A toy that shakes itself across hard indoor floors stands on six fixed legs. One shape should serve all six places, left and right. Heights count from the floor, distances outward from the edge of the body's base.

- The base is 8 mm thick, with its underside at 44 mm.
- It offers a slot 4.2 mm wide. The slot goes right through, and its round end stops a 4 mm thick piece 4 mm inward. From there a pocket 4 mm deep, open below, runs on to 14 mm inward, plus a round end.
- The foot touches the floor about 46 mm out.
- An arm spins under the base between heights of 26 and 37 mm, and reaches 11 mm out.
- One foot may take 1.67 N upward and 3.1 N sideways, 40 times a second. A child may pull the leg outward with 90 N.
- Needed: 12,000 a year.

A flat profile works on either side of the toy, so all six legs are one laser-cut outline in 4 mm plywood.

The inner end fills the slot at full height for 4 mm, then runs on as a tenon 11 mm high to 14 mm. The tenon seats on the pocket's floor and so sets the foot's height. An 0.8 mm chamfer on the upper corner helps it in. The glued sides total 2 x (4 x 13 + 10 x 11) = 324 mm², so a 90 N pull at the root gives 0.3 MPa. The same pull at the foot sets the leg's depth. At 40 MPa, a bend 4.7 mm deep would snap at about 13 N, and a root only as high as the 8 mm base at about 35 N. So the root is 13 mm deep, from the base's top down to a height of 39 mm: 90 x 45.5 = 4095 N mm gives 36 MPa, or 38 MPa with the pull's own tension. The bend is 14 mm deep and rounded, as a sharp inner corner would start a crack, and the leg tapers only from the knee to the foot.

The root's lowest 5 mm need wood beside them. The base's designer is therefore asked for two plywood strips, 5 mm thick and 18 mm wide, glued under the base's left and right edges, with the pockets' outline cut right through them, and for pockets 6 mm deep in the base instead of 4. Cut no legs before the base has both: in the base as it is they would sit 2 mm too low, with the root's lowest 7 mm unglued and level with the top of the arm. A thicker base would do as well for the legs, but weigh more. The pull also twists the root in its glue by about 90 x 45 = 4050 N mm: over 7 MPa with a tenon 4 mm high, about 4.3 MPa with this one. Plywood's plies may part at less, so pull a glued sample at the foot with 90 N before the first lot. Strips and deep legs make the toy about 15 g heavier than slender legs would, so try its walk with them too.

Outside the base the leg runs level, then turns down. Strips and legs pass nearly 2 mm above the arm, and at a height of 37 mm the leg's inner edge is 19 mm out, 8 mm beyond the arm's reach. In use the highest stress is at the root, when the arm's pull turns across the leg: 3.1 x 46 = 143 N mm bends it over its 4 mm thickness, for 4.1 MPa, and 1.67 x 46 = 77 N mm over its 13 mm depth adds 0.7 MPa, about 5 MPa in all. The foot ends in a flat 1 mm wide.

The model, in build123d:

```python
"""Leg, lying on its side: x runs out from the base's edge, y up from the floor."""

from build123d import *

BASE_T = 8
BASE_Z = 44  # floor to its underside
STRIP_T = 5  # glued under the base's left and right edges, beside the roots
ROOT_Z = BASE_Z - STRIP_T
DECK_Z = BASE_Z + BASE_T
LEG_T = 4
HAUNCH_L = 4  # the root's full height; its end sets how far the leg stands out
TENON_L, TENON_H = 14, 11  # seats on the floor of its mortise, which sets the foot's height
TENON_LEAD = 0.8
# A pair of points is an arc through the first to the second
LEG_OUTLINE = [
    (-TENON_L, ROOT_Z), (8, ROOT_Z), ((26, 33), (37, 17)), (40, 4), (45.5, 0), (46.5, 0),  # inner edge and foot
    (46.5, 30), ((34, 44.5), (16, DECK_Z)),  # outer edge: 14 deep round the bend, for a child's pull
    (TENON_LEAD - HAUNCH_L, DECK_Z), (-HAUNCH_L, DECK_Z - TENON_LEAD),  # haunch
    (-HAUNCH_L, ROOT_Z + TENON_H), (-TENON_L, ROOT_Z + TENON_H),  # tenon
]


def profile(outline):
    """The face inside an outline of lines and arcs."""
    with BuildSketch() as face:
        with BuildLine():
            here = outline[0]
            for step in outline[1:] + outline[:1]:
                if isinstance(step[0], tuple):
                    ThreePointArc(here, *step)
                    here = step[1]
                else:
                    Line(here, step)
                    here = step
        make_face()
    return face.sketch


with BuildPart() as leg:
    extrude(profile(LEG_OUTLINE), amount=LEG_T / 2, both=True)

result = leg.part
```
